A small disc brake locks the swing of a crane arm. Your part straddles the disc's rim, holds the fixed pad above it and guides the plunger that lifts the other pad from below.

Take the pads' vertical axis and the top of the mounting plate as datum. The disc is 6 thick with its underside at 60, and rises 2 when braked. Its rim lies 23 outward of the axis. Both pads are 28 x 4 and need 2 mm of air when released. The plunger, 29.9 in diameter, comes up through the plate. Four M6 screws on a 46.5 square come up with it and reach 10 above the plate.

The plate is 70 wide and ends 55 outward. Nothing may stand higher than 130. The plunger pushes with 1320 N at most; each pad drags with up to 530 N. Sixty a year.

One C-shaped block keeps pad, bore and foot true to each other, with no joint to slip under the drag. At sixty a year it is milled from 6061-T6 in three set-ups and anodised.

The fixed pad's seat is at 72: disc top 66, 2 of air, 4 of pad. The slot below it is 18 high, down to 54, and takes disc, both pads and both gaps. It runs straight to 24 outward, just past the rim, and ends in a full radius of 9, so the jaw's root has no sharp corner.

The jaw is 20 thick and the back 22. In the back, 1320 N x 44 mm on 5324 mm³ is 11 MPa, so the jaw hardly opens.

The 30 bore guides the plunger over 54 mm. Four M6 threads, 14 deep, take the screws. The block is 66 x 88 x 92.

CAD program (CadQuery, mm):

```python
"""Caliper."""

import cadquery as cq

LEAD = 0.5  # lead-in chamfer of bores, pins and spigots

HUB_L = 252
DISC_T = 6
DISC_SHOULDER = 10
DISC_Z = -HUB_L - DISC_SHOULDER
NECK_Z = -322
CALIPER_W = 66
CALIPER_IN = 33
CALIPER_OUT = 55
CALIPER_H = 92
CALIPER_SCREWS = 46.5
BRAKE_BORE = 30
LINING_T = 4
SLEW_GAP = 2
CALIPER_JAW = DISC_Z + DISC_T + LINING_T + SLEW_GAP - NECK_Z
CALIPER_SLOT, CALIPER_THROAT = 18, 24

# M6 threads; a blind one is drilled three pitches deeper
THREAD, CORE, PITCH = 6, 5, 1
THREAD_DEPTH = 14
CORE_DEPTH = THREAD_DEPTH + 3 * PITCH

caliper = (
    cq.Workplane("YZ")
    .moveTo((CALIPER_OUT - CALIPER_IN) / 2, CALIPER_H / 2)
    .rect(CALIPER_IN + CALIPER_OUT, CALIPER_H)
    .extrude(CALIPER_W / 2, both=True)
)

slot = (
    cq.Workplane("YZ", origin=(0, CALIPER_THROAT - CALIPER_W / 2, CALIPER_JAW - CALIPER_SLOT / 2))
    .slot2D(CALIPER_W + CALIPER_SLOT, CALIPER_SLOT)
    .extrude(CALIPER_W / 2, both=True)
)

bore = cq.Workplane("XY").circle(BRAKE_BORE / 2).extrude(CALIPER_JAW - CALIPER_SLOT)

caliper = caliper.cut(slot).cut(bore).faces("<Z").edges("%CIRCLE").chamfer(LEAD)

# a blind hole ends in the drill's point
tapped_hole = (
    cq.Workplane("XZ")
    .polyline([
        (0, 0),
        (THREAD / 2, 0),
        (THREAD / 2, THREAD_DEPTH),
        (CORE / 2, THREAD_DEPTH),
        (CORE / 2, CORE_DEPTH),
        (0, CORE_DEPTH + 0.3 * CORE),
    ])
    .close()
    .revolve(360, (0, 0), (0, 1))
)

caliper_holes = (
    cq.Workplane("XY")
    .rarray(CALIPER_SCREWS, CALIPER_SCREWS, 2, 2)
    .eachpoint(lambda loc: tapped_hole.val().moved(loc))
)

result = caliper.cut(caliper_holes)
```
